Design the part that joins a platform's middle frame to its yaw bearings. It lies on two cross members and carries one bearing on top and one underneath, both on the same vertical Ø25 post.

From the post's axis, x lengthwise: the members cover x = 60 to 140 on each side, tops level, with slots for M8 nuts at 80 and 120. The gap between them is open.

Both bearings are four-bolt flange units, 95 square and 14 thick at the flange, with M10 screws on a 70 x 70 square. The lower one hangs in the gap, square to the members. The upper one may be turned, and is fixed last, from above, when the frame already stands. Each must be removable alone.

Castors carry the weight. Lengthwise thrust is 1,030 N in use and 6,450 N at the drive's limit. 100 a year, indoors.

Each bearing has to come off alone, so they can't share through-bolts. The plate is tapped instead, and the upper unit is turned by 45°. That gives eight M10 holes on one Ø99 circle, 38 apart, four for each bearing. At 10 thick the plate takes M10 x 25 screws: less a 2 mm washer and the 14 mm flange, 9 go into the thread and none comes out at the other side.

It measures 280 x 130, so it reaches right across both members. Four Ø9 holes stand over the outer slots at x = ±120 and y = ±45, a wide stance against twisting and well clear of the upper housing. The middle hole is Ø40 and clears the post by 7.5 all round.

Mild steel, laser cut, then drilled and tapped. It is tumbled and powder coated, with threads and bearing seats masked.

The model, in FreeCAD:

```python
"""Pivot plate."""

import math
import FreeCAD as App
import Part
from FreeCAD import Vector

CLEAR = {3: 3.4, 4: 4.5, 5: 5.5, 6: 6.6, 8: 9, 20: 20.5}
CELL = 40
PIVOT_MEMBER_X = 100
PLATE_T, PLATE_R = 10, 8  # thickness and corner radius
PIVOT_PLATE_L, PIVOT_PLATE_W, PIVOT_PLATE_HOLE, PIVOT_PLATE_Y = 280, 130, 40, 45
UNIT_BOLTS = 70


def polar(d, angles):
    return [(d / 2 * math.cos(math.radians(a)), d / 2 * math.sin(math.radians(a))) for a in angles]


def grid(w, h):
    return [(-w / 2, -h / 2), (w / 2, -h / 2), (w / 2, h / 2), (-w / 2, h / 2)]


SQUARE, DIAGONAL = (0, 90, 180, 270), (45, 135, 225, 315)
PIVOT_PLATE_HOLES = grid(2 * PIVOT_MEMBER_X + CELL, 2 * PIVOT_PLATE_Y)
UNIT_HOLES = polar(UNIT_BOLTS * math.sqrt(2), DIAGONAL + SQUARE)  # the upper bearing is turned, so that each has its own screws

plate = Part.makeBox(PIVOT_PLATE_L, PIVOT_PLATE_W, PLATE_T, Vector(-PIVOT_PLATE_L / 2, -PIVOT_PLATE_W / 2, 0))
corners = [e for e in plate.Edges if abs(e.CenterOfMass.z - PLATE_T / 2) < 1e-6]
plate = plate.makeFillet(PLATE_R, corners)

holes = [Part.makeCylinder(PIVOT_PLATE_HOLE / 2, PLATE_T + 2, Vector(0, 0, -1))]
for x, y in PIVOT_PLATE_HOLES:
    holes.append(Part.makeCylinder(CLEAR[8] / 2, PLATE_T + 2, Vector(x, y, -1)))
for x, y in UNIT_HOLES:
    holes.append(Part.makeCylinder(10 / 2, PLATE_T + 2, Vector(x, y, -1)))

result = plate.cut(holes)
Part.show(result)
```
